A robot arm turns on top of a short column, with its yaw servo inside. This part forms one side of the column. Heights are from the column's foot; fore-and-aft positions are from the yaw axis.

- Inner face: 21 mm from the axis. Screws in the foot and top lie in a plane 24 mm from it.
- Foot: screws 12 mm ahead and 22 mm behind.
- Shelf and bearing flange, at height 129 mm: screws 20 mm ahead and behind.
- Servo, with a spacer: M2.5 screws 2 and 26 mm ahead, at heights 38.5 and 62.5 mm.
- Front cross bar: M3 screw 27 mm ahead, height 121.5 mm.
- The shaft coupling's clamp screws, at heights 81.5 and 101.5 mm, must be within reach from the side after assembly.
- Peak loads on the column: 7 N m of tilt, 3.5 N m of twist.
- Indoors; two a year.

The foot and shelf screw into this part's ends, while servo and cross bar screw through its face. A 6 mm plate of 6061-T6 allows both: M3 threads fit in its edges, and clearance holes go straight through. It is laser cut to 56 × 129 mm, then drilled and tapped.

The upper window runs from 75 to 113 mm in height and is 40 mm wide. Both clamp screws of the coupling lie within it, so a key reaches them with the column closed. A second window, 40 × 16 mm, sits below the servo.

The section beside the upper window is the weakest, with two rims of 8 × 6 mm. Half of the 7 N m tilt over rims 48 mm apart puts 73 N on 48 mm², or 1.5 MPa. The 3.5 N m twist bends the rims harder. At worst all of it goes up to the shelf, as 73 N fore and aft in each of the two sides, 48 mm apart, or 36.5 N on each rim. Over the window's 38 mm, with the rims held at both ends, that is 0.69 N m on a section modulus of 64 mm³, or 11 MPa. Together they make about 12 MPa, against a yield strength of about 240 MPa. Stiffness and thread room set the thickness, not strength. Both windows stop short of the blind threaded holes in the ends.

CAD program (CadQuery, mm):

```python
"""Column side, lying flat: x runs backward, with the yaw axis at x = -168; y is height, with the column's foot at y = 99; z = 0 is mid-thickness."""

import cadquery as cq

SIDES = (-1, 1)
PITCH = {2.5: 0.45, 3: 0.5, 4: 0.7, 8: 1.25}  # ISO 261, coarse
CLEAR = {2.5: 2.9, 3: 3.4, 4: 4.5, 5: 5.5, 10: 11}  # ISO 273, medium


def both(*points):
    """The points, and their mirror images across the centre line."""
    return [(side * x, y) for x, y in points for side in SIDES]


def corners(dx, dy, about=(0, 0)):
    return [(about[0] + i * dx / 2, about[1] + j * dy / 2) for i in SIDES for j in SIDES]


DECK_T = 3
LOWER_Z = 93
SHELF_Z = 231
WALL = 6
TOWER_TOP = SHELF_Z - DECK_T
EDGE_TAP = 8
HORN_Z = 21
SERVO_SIDE_X = (-2, -26)
SERVO_SIDE_Z = (-12, 12)
COLUMN_Y, COLUMN_FRONT, COLUMN_BACK = -168, -198, -142
COLUMN_SCREWS = corners(2 * HORN_Z + WALL, 40, (0, COLUMN_Y))
COLUMN_BAR_H, YAW_SERVO_Z = 15, 149.5


def panel(x0, x1, y0, y1):
    """A plate of the wall's thickness, centred on z = 0."""
    return (
        cq.Workplane("XY")
        .box(x1 - x0, y1 - y0, WALL)
        .translate(((x0 + x1) / 2, (y0 + y1) / 2, 0))
    )


def tapped(size, depth):
    """A blind tapped hole, down along -y: the thread, three more pitches of tap drill, and the drill's point."""
    core, floor = size - PITCH[size], -depth - 3 * PITCH[size]
    return (
        cq.Workplane("XY")
        .polyline([
            (0, 0),
            (size / 2, 0),
            (size / 2, -depth),
            (core / 2, -depth),
            (core / 2, floor),
            (0, floor - 0.3 * core),
        ])
        .close()
        .revolve(360, (0, 0, 0), (0, 1, 0))
    )


YAW_SERVO_SCREWS = [(COLUMN_Y + x, YAW_SERVO_Z + z) for x in SERVO_SIDE_X for z in SERVO_SIDE_Z]
COLUMN_BAR_SCREW = (COLUMN_FRONT + WALL / 2, TOWER_TOP - COLUMN_BAR_H / 2)
COLUMN_FOOT_SCREWS = both((HORN_Z + WALL / 2, -180), (HORN_Z + WALL / 2, -146))

plate = (
    panel(COLUMN_FRONT, COLUMN_BACK, LOWER_Z + WALL, TOWER_TOP)
    .cut(panel(COLUMN_FRONT + 8, COLUMN_BACK - 8, 174, 212).edges("|Z").fillet(5))
    .cut(panel(COLUMN_FRONT + 8, COLUMN_BACK - 8, 114, 130).edges("|Z").fillet(5))
    .faces(">Z")
    .workplane(origin=(0, 0, 0))
    .pushPoints(YAW_SERVO_SCREWS)
    .hole(CLEAR[2.5])
    .faces(">Z")
    .workplane(origin=(0, 0, 0))
    .pushPoints([COLUMN_BAR_SCREW])
    .hole(CLEAR[3])
)

top_tap = tapped(3, EDGE_TAP)
foot_tap = top_tap.rotate((0, 0, 0), (0, 0, 1), 180)
for x, y in COLUMN_SCREWS:
    if x > 0:
        plate = plate.cut(top_tap.translate((y, TOWER_TOP, 0)))
for x, y in COLUMN_FOOT_SCREWS:
    if x > 0:
        plate = plate.cut(foot_tap.translate((y, LOWER_Z + WALL, 0)))

result = plate
```
